This part carries 504 A from a battery cell's aluminium-topped negative pole to a bolted busbar. Take the pole's axis and end face as datum: the face is 16 mm across, and any weld must stay within 14 mm. A self-clinching M6 stud stands at y = -24.5 mm, needs a 6.0 mm hole and takes a nut at 6 N m with a 12 mm washer. The cell's broad face is at y = -35.95 mm, and nothing live may reach it, since a reversed cell stands against it. The polarity must be readable for the life of the cell. 1,000,000 a year are wanted.

The part must weld to aluminium, conduct and hold a clinched stud, so I stamp it from 2 mm aluminium 6101-T6, a busbar alloy. The stud's half is nickel plated for the bolted contact; the pole's half stays bare for the weld.

The plate is 46 x 19 mm, from y = 11.5 to -34.5 mm, so it ends 1.45 mm inside the broad face. At 504 A its 38 mm² carries 13.3 A/mm². Over 24.5 mm that loses about 5 W, which busbar and pole must take away.

The 6 mm hole keeps 6.5 mm of metal at each side and 7 mm at the end. A ring 12 mm outside and 7 mm inside, 0.2 mm deep, marks the weld's track. A minus bar of 4.5 x 0.8 mm is coined at y = -31.5 mm, beyond the washer.

The thin plate bends easily if the stud is pushed or pulled, so it needs support while the nut is tightened.

The model, in build123d:

```python
"""Negative terminal tab."""

from build123d import *

TAB_W, TAB_T, TAB_R, TAB_BACK = 19, 2, 2.5, 11.5
TAB_L = 46  # ends 1.45 inside the broad face, clear of an end plate and of the next cell's tabs
RING_OUT, RING_IN, RING_H = 12, 7, 0.2  # the track that the laser weld leaves, coined with the polarity mark
MARK_Y = -31.5
MARK_L = 4.5
MARK_W = 0.8
MINUS_BARS = 1
STUD_Y = -24.5
STUD_D = 6


def tab_marks(bars):
    """The weld's track, and the polarity mark: one bar for minus, two crossed for plus."""
    with BuildPart() as marks:
        with BuildSketch(Plane.XY.offset(TAB_T)):
            Circle(RING_OUT / 2)
            Circle(RING_IN / 2, mode=Mode.SUBTRACT)
            with Locations((0, MARK_Y)):
                for bar in range(bars):
                    Rectangle(MARK_L, MARK_W, rotation=90 * bar)
        extrude(amount=-RING_H)
    return marks.part


bars = MINUS_BARS

# one plate: bare over the pole for the weld, nickel plated round the stud for the busbar
with BuildPart() as tab:
    with BuildSketch(), Locations((0, TAB_BACK - TAB_L / 2)):
        RectangleRounded(TAB_W, TAB_L, TAB_R)
    extrude(amount=TAB_T)
    with Locations((0, STUD_Y)):
        Hole(STUD_D / 2)
    add(tab_marks(bars), mode=Mode.SUBTRACT)

result = tab.part
```
